Hot acids and ultrapure water pass through this housing of a hand valve, at 0.5 MPa in work when cold, about half of that when hot, and 1 MPa in cold proof, and it must drain toward the outlet. Heights are from the axis of two opposed ports, each of which takes 3/4 in tube flared over a nose that ends 66.5 mm from the centre, under a 1-20 UNEF nut; a 22 mm poppet shuts a seat at 15 mm with 600 N; its diaphragm bends inside a 41 mm circle and is clamped at 25 mm, with a tongue 1.29 mm wide and 1.7 mm deep on a 45 mm circle; a clamp ring of 49.3 mm bore, with eight evenly spaced notches 1.7 mm wide, two of them over the ports, reaches 2 mm below that face, on which a 60 mm round bonnet lands; and a base with a 41.7 mm spigot, 2 mm high, supports it at -20 mm. Four M4 bolts on a 45 mm square must be shielded from fumes; 5,000 a year.

PFA resists all these liquids, is clean, and can be injection moulded, with a side core for each port. The seat, top face and groove are then milled in one set-up, since they set the seals.

The inlet turns up through a central tower to a 17 mm seat with a 2 mm land, which the 22 mm poppet covers. The tower's hollow foot stands on the base, so the 600 N does not bend the chamber floor. That floor falls toward the outlet, whose bore, narrowed by its draft, has its lower edge at -7.65 mm where it meets the chamber. A floor that ended at -8 mm would keep a puddle 0.35 mm deep, so it ends at -7.4 mm, 0.25 mm above that edge, with room for the moulding's scatter.

The chamber wall is 4 mm thick at the top. Beside the groove 2.8 mm is left, which sees 1 × 41 / (2 × 2.8) = 7.3 MPa at proof. The groove is 1.2 mm wide, so it squeezes the tongue by 7%, and 2 mm deep, so the tongue stays off its floor.

Between chamber wall and outer shell the body is cored from both ends, with eight ribs, which avoids thick sections. Closed 13 mm bosses hide the bolts.

The model, in CadQuery:

```python
"""Body."""

from math import acos, cos, hypot, pi, radians, sin, tan
import cadquery as cq

DRAFT = 0.7
BORE_DRAFT = 0.5
WALL = 3
RIB = 2
EDGE = 0.8
BODY_D, BOSS_D, BOLT_PITCH = 60, 13, 45
BASE_H = 11
BODY_H = 45
SPIGOT_D = 42
BOLT_HOLE = 4.5
PORT_Z = 31
PORT_THREAD = 25.4
THREAD_END, NOSE_END, NOSE_D, NOSE_CONE, PORT_BORE = 51, 66.5, 20.8, 1.4, 16.1
# The floor's low end, FLOOR under the axis, lies above the outlet bore's lower edge, so that no puddle stays
CHAMBER_D, CHAMBER_OUT, SHELL_IN, RIBS, FLOOR, FALL_FROM, FALL_TO = 41, 49, 55, 8, 7.4, -6, 14
SEAT_H, SEAT_D, SEAT_LAND, SEAT_RISE, TOWER_D, DUCT_D, SWEEP = 15, 17, 2, 1.5, 23, 22, 2
GROOVE_D = 45
GROOVE_W = 1.2
GROOVE_H = 2
GROOVE_LEAD = 0.3
RIM_Z = BASE_H + BODY_H
BODY_TOP, BODY_FOOT = RIM_Z - PORT_Z, PORT_Z - BASE_H
BOLTS = [(x * BOLT_PITCH / 2, y * BOLT_PITCH / 2) for x in (-1, 1) for y in (-1, 1)]
SLOPE = tan(radians(DRAFT))


def profile(*corners):
    """A sketch in the XZ plane through corners (x, z), or (x, z, radius) where one is rounded."""
    sketch = cq.Sketch().polygon([c[:2] for c in corners + corners[:1]])
    for x, z, radius in (c for c in corners if len(c) == 3):
        sketch = sketch.vertices(cq.selectors.NearestToPointSelector((x, z, 0))).fillet(radius).reset()
    return cq.Workplane("XZ").placeSketch(sketch)


def drafted(inner_d, outer_d, root, tip, rounded=0):
    """The section of a ring, or of a pin if inner_d is 0, that thins from root to tip by the draft."""
    lean, radius = SLOPE * abs(tip - root), [rounded] if rounded else []
    inside = (inner_d / 2 + lean, tip, *radius) if inner_d else (0, tip)
    return profile((inner_d / 2, root), (outer_d / 2, root), (outer_d / 2 - lean, tip, *radius), inside)


def polar(r, angle, centre=(0, 0)):
    return centre[0] + r * cos(angle), centre[1] + r * sin(angle)


def outline(z):
    """The round housing with its four bolt bosses, drawn in by the draft at the height z."""
    inset = SLOPE * abs(z)
    housing, boss, edge = BODY_D / 2 - inset, BOSS_D / 2 - inset, EDGE + inset
    # The fillets' centres, from the triangle of housing, boss and fillet
    reach = hypot(BOLT_PITCH / 2, BOLT_PITCH / 2)
    far, near = BODY_D / 2 + EDGE, BOSS_D / 2 + EDGE
    a = acos((reach**2 + far**2 - near**2) / (2 * reach * far))
    b = acos((reach**2 + near**2 - far**2) / (2 * reach * near))
    middle = (pi - a + b) / 2

    wire = cq.Workplane("XY", origin=(0, 0, z)).moveTo(*polar(housing, pi / 4 - a))
    for i in range(4):
        t = pi / 4 + i * pi / 2
        bolt = polar(reach, t)
        wire = (
            wire.threePointArc(polar(edge, t + middle, polar(far, t - a)), polar(boss, t + pi + b, bolt))
            .threePointArc(polar(boss, t, bolt), polar(boss, t + pi - b, bolt))
            .threePointArc(polar(edge, t - middle, polar(far, t + a)), polar(housing, t + a))
            .threePointArc(polar(housing, t + pi / 4), polar(housing, t + pi / 2 - a))
        )
    return wire.close().val()


def half(end):
    """The housing from the ports' axis to one end, with its slots, ribs and bolt holes."""
    housing = cq.Workplane(obj=cq.Solid.makeLoft([outline(0), outline(end)], True))
    # cored from both ends between chamber wall and shell
    slots = drafted(CHAMBER_OUT, SHELL_IN, end, 0).revolve()
    ribs = (
        cq.Workplane("XY")
        .polarArray((CHAMBER_OUT + SHELL_IN) / 4, 0, 360, RIBS)
        .rect((SHELL_IN - CHAMBER_OUT) / 2 + RIB, RIB)
        .extrude(end, taper=DRAFT)
    )
    hole = drafted(0, BOLT_HOLE + 2 * SLOPE * abs(end), end, 0).revolve().val()
    holes = cq.Workplane("XY").pushPoints(BOLTS).eachpoint(lambda loc: hole.moved(loc))
    return housing.cut(slots).union(ribs).cut(holes)


def ring_room(outer_d, mouth, drop):
    """The room round the tower, from its mouth to a face that lies drop under the chamber's floor.
    The floor falls from the inlet's duct to the outlet, so that the chamber drains."""
    high, low, r = WALL / 2 - drop, -FLOOR - drop, BODY_D / 2
    space = profile((-r, mouth), (-r, high), (FALL_FROM, high, FLOOR), (FALL_TO, low, FLOOR), (r, low), (r, mouth))
    return (
        drafted(TOWER_D, outer_d, mouth, -mouth)
        .revolve()
        .intersect(space.extrude(r, both=True))
        .cut(cq.Workplane("YZ").circle(DUCT_D / 2).extrude(-r))
    )


def port_bores():
    """The inlet, on the left, runs in to the seat bore; the outlet only to the chamber."""
    return [profile((side * NOSE_END, 0), (side * NOSE_END, PORT_BORE / 2),
                    (end, PORT_BORE / 2 - tan(radians(BORE_DRAFT)) * (NOSE_END - end)), (end, 0))
            for side, end in ((-1, 0), (1, (TOWER_D + CHAMBER_D) / 4))]


grooved = True

tip = NOSE_D / 2 - SLOPE * (NOSE_END - THREAD_END)
port = profile((0, 0), (0, PORT_THREAD / 2), (THREAD_END - 1, PORT_THREAD / 2), (THREAD_END, PORT_THREAD / 2 - 1),
               (THREAD_END, NOSE_D / 2), (NOSE_END - NOSE_CONE, tip, 1), (NOSE_END, tip - NOSE_CONE), (NOSE_END, 0))
ports = (
    port.revolve(360, (0, 0, 0), (1, 0, 0))
    .mirror("YZ", union=True)
    .cut(cq.Workplane("XY").circle(BODY_D / 2 - 1).extrude(BODY_D, both=True))
    .union(cq.Workplane("YZ").circle(DUCT_D / 2).extrude(BODY_D / 2, both=True))
)

body = half(BODY_TOP).union(half(-BODY_FOOT)).union(ports)
body = body.cut(ring_room(SPIGOT_D, -BODY_FOOT, WALL))
# The tower's hollow foot stands on the base, which takes the seat load
body = body.cut(drafted(0, TOWER_D - 2 * WALL, -BODY_FOOT, -FLOOR - WALL).revolve())
# The bore under the seat, and the chamber
body = body.cut(drafted(0, SEAT_D, SEAT_H, -FLOOR, SWEEP).revolve())
body = body.cut(ring_room(CHAMBER_D, BODY_TOP, 0))
body = body.cut(
    profile((0, SEAT_H), (SEAT_D / 2 + SEAT_LAND, SEAT_H), (TOWER_D / 2 + 1, SEAT_H - SEAT_RISE),
            (TOWER_D / 2 + 1, BODY_TOP), (0, BODY_TOP)).revolve()
)
for bore in port_bores():
    body = body.cut(bore.revolve(360, (0, 0, 0), (1, 0, 0)))
if grooved:  # takes the diaphragm's tongue, which the chamfers lead in
    inner, outer = (GROOVE_D - GROOVE_W) / 2, (GROOVE_D + GROOVE_W) / 2
    body = body.cut(
        profile((inner - GROOVE_LEAD, BODY_TOP), (inner, BODY_TOP - GROOVE_LEAD), (inner, BODY_TOP - GROOVE_H),
                (outer, BODY_TOP - GROOVE_H), (outer, BODY_TOP - GROOVE_LEAD),
                (outer + GROOVE_LEAD, BODY_TOP)).revolve()
    )

result = body
```
